Two air ducts cross an actuator's end cover under a flat plate. This seal keeps them apart and closed to the outside. Datum: centre of the cover, y across, h up.

- Groove 2 mm wide and 1.2 mm deep, its centre line 3 mm from each duct's centre line, closed round both ends.
- Lower duct: (−20, 0), (−10.2, −9.8), (20, −9.8), then radius 9.8 about (20, 0) through 111°, then a tangent arc to (31.5, 13).
- Upper duct: (20, 0), (15.8, 4.2), (−4, 4.2), (−31.5, 13). Corners in both have radius 5.
- A straight groove joins the two loops at y 10, from h −6.8 to 1.2.
- The plate closes flat onto the groove's top face.
- Dry air 1.0 MPa, proof 1.5 MPa, 5 to 60 °C.
- It must go in as one piece. Yearly need: 6,000.

Round cord would need cutting and joining for each loop, and every joint could leak to the outside. A compression-moulded seal gives two unbroken loops, and the short tie at y 10 makes them one piece to handle.

The bead is 1.2 mm wide and 1.6 mm high. In a 1.2 mm deep groove the closed plate squeezes it by 0.4 / 1.6 = 25%. Rubber hardly changes volume, so the groove must have spare room: 1.2 × 1.6 = 1.92 mm² of bead in 2 × 1.2 = 2.4 mm² fills 80%.

NBR suits dry air over this temperature range. The section is a plain rectangle, so the whole seal can lie in one mould half with its flash at the edge.

The part in build123d (millimetres):

```python
"""Plate seal. Drawn free: the plate squeezes it by a quarter."""

from build123d import *

SIDES = (-1, 1)
BORE_Y = 20
BORES = [(side * BORE_Y, 0) for side in SIDES]
PASSAGE_Y, PASSAGE_H = 31.5, 13
PASSAGES = [(side * PASSAGE_Y, PASSAGE_H) for side in SIDES]
DUCT_BEND_R = 5
LOW_DUCT_R, LOW_DUCT_WRAP, HIGH_DUCT_H, HIGH_DUCT_KNEE = 9.8, 111, 4.2, -4
BEAD_OFFSET = 3
BEAD_W = 1.2
BEAD_H = 1.6
BEAD_TIE = ((10, BEAD_OFFSET - LOW_DUCT_R), (10, HIGH_DUCT_H - BEAD_OFFSET))


def duct_wrap():
    """The lower duct's way round the upper duct's start at (20, 0) and up to its own end at (31.5, 13)."""
    with BuildLine() as way:
        bend = CenterArc(BORES[1], LOW_DUCT_R, -90, LOW_DUCT_WRAP)
        TangentArc(bend @ 1, PASSAGES[1], tangent=bend % 1)
    return way.line


def duct_lines():
    """Centre lines of the lower and the upper duct, from end to end."""
    with BuildLine() as low:
        FilletPolyline(BORES[0], (LOW_DUCT_R - BORE_Y, -LOW_DUCT_R), (BORE_Y, -LOW_DUCT_R), radius=DUCT_BEND_R)
        add(duct_wrap())
    with BuildLine() as high:
        FilletPolyline(BORES[1], (BORE_Y - HIGH_DUCT_H, HIGH_DUCT_H), (HIGH_DUCT_KNEE, HIGH_DUCT_H), PASSAGES[0], radius=DUCT_BEND_R)
    return low.wire(), high.wire()


def duct_bands(half_width):
    with BuildSketch() as bands:
        for line in duct_lines():
            make_face(line.offset_2d(half_width).edges())
    return bands.sketch


def bead_outline(width):
    """A loop round each duct and a tie between the two."""
    with BuildSketch() as bead:
        add(duct_bands(BEAD_OFFSET + width / 2))
        add(duct_bands(BEAD_OFFSET - width / 2), mode=Mode.SUBTRACT)
        (y, low), (_, high) = BEAD_TIE
        with Locations((y, (low + high) / 2)):
            Rectangle(width, high - low)
    return bead.sketch


with BuildPart() as seal:
    extrude(bead_outline(BEAD_W), BEAD_H, dir=(0, 0, 1))

result = seal.part
```
